Inside a sealed proximity switch, a circuit board stands on edge behind a ferrite core. Please design the piece that joins the two and keeps the board central and square until potting resin sets round everything.

Measure from the core's flat rear face. The core has a 5 mm hole on its axis, 8 mm deep, whose size can stray by 2%. The board's front edge lies 1.2 mm behind that face, with its mid-plane on the axis. The board is 1.6 mm thick and 19 mm wide, with a central notch in its front edge, 1.4 mm wide and 3.5 mm deep.

Stay within 6 mm of the axis at the core's face, as leads and resin pass outside that. Alongside the board, keep within 2.5 mm of the axis across its width, so that an iron reaches the coil's pads, and end no more than 4 mm behind its front edge.

During assembly the 10 g core and coil hang on this piece, about 0.1 N. A 420 kHz field surrounds it, which it mustn't damp. Service is at -30 to +85 °C. We build 50,000 sensors a year, with one in each.

Metal this close to the coil would carry eddy currents and damp it, so the holder is plastic. PBT with 30% glass is stiff enough for this light load and stands 85 °C, and 50,000 a year suits injection moulding.

A 4.6 mm peg, 4 mm long, goes into the core. If the hole comes out 2% small, at 4.9 mm, there is still 0.15 mm a side for glue. The peg is hollow, which keeps its wall near the 1.2 mm used elsewhere. A loose peg can't set the board square, so a 9 mm flange rests on the core's back. Its 1.2 mm thickness also sets the board's distance.

Two jaws, 4 mm wide and 3 mm high, leave a 1.8 mm slot for the 1.6 mm board. A 1.2 mm web between them enters the board's notch and centres it. The web ends 0.5 mm short of the notch's end, so the board seats on the flange.

The mould parts under the flange. Peg and jaws point opposite ways along the pull, with 0.75° of draft on their outsides.

The model, in OpenSCAD:

```openscad
// Board holder.

$fn = 96;

DRAFT_ANGLE = 0.75;
DRAFT = tan(DRAFT_ANGLE);
GLUE = 0.4;                     // play of a glued seat on fired ferrite, which strays 2%, on the diameter
CORE_HOLE = 5;
BOARD_T = 1.6;
BOARD_PLAY = 0.2;               // between the jaws, on the board's thickness
HOLDER_D = 9;
HOLDER_WALL = 1.2;
PEG_L = 4;
JAW_W = 4;                      // the jaws leave the coil's pads free for the iron
JAW_H = 3;
SLOT_W = BOARD_T + BOARD_PLAY;
eps = 0.1;

peg_d = CORE_HOLE - GLUE;

// A half section, from [diameter, z] corners, revolved about z.
module revolved(points) {
    rotate_extrude()
        polygon([for (p = points) [p[0] / 2, p[1]]]);
}

// A block, x by y at z = 0, that narrows upwards by the draft on all four sides
// and reaches eps below z = 0 to root in the flange.
module drafted_block(x, y, h) {
    foot = [x + 2 * DRAFT * eps, y + 2 * DRAFT * eps];
    top = [x - 2 * DRAFT * h, y - 2 * DRAFT * h];
    translate([0, 0, -eps])
        linear_extrude(height = h + eps, scale = [top[0] / foot[0], top[1] / foot[1]])
            square(foot, center = true);
}

union() {
    revolved([
        [0, 0],
        [peg_d - 2 * HOLDER_WALL, 0],
        [peg_d - 2 * HOLDER_WALL + 4 * DRAFT * PEG_L, -PEG_L],
        [peg_d - 2 * DRAFT * PEG_L, -PEG_L],
        [peg_d, 0],
        [HOLDER_D, 0],
        [HOLDER_D, HOLDER_WALL],
        [0, HOLDER_WALL]
    ]);

    translate([0, 0, HOLDER_WALL]) {
        for (side = [-1, 1])
            translate([0, side * (SLOT_W + HOLDER_WALL) / 2, 0])
                drafted_block(JAW_W, HOLDER_WALL, JAW_H);

        // a web in the board's notch centres it
        drafted_block(HOLDER_WALL, SLOT_W + HOLDER_WALL, JAW_H);
    }
}
```
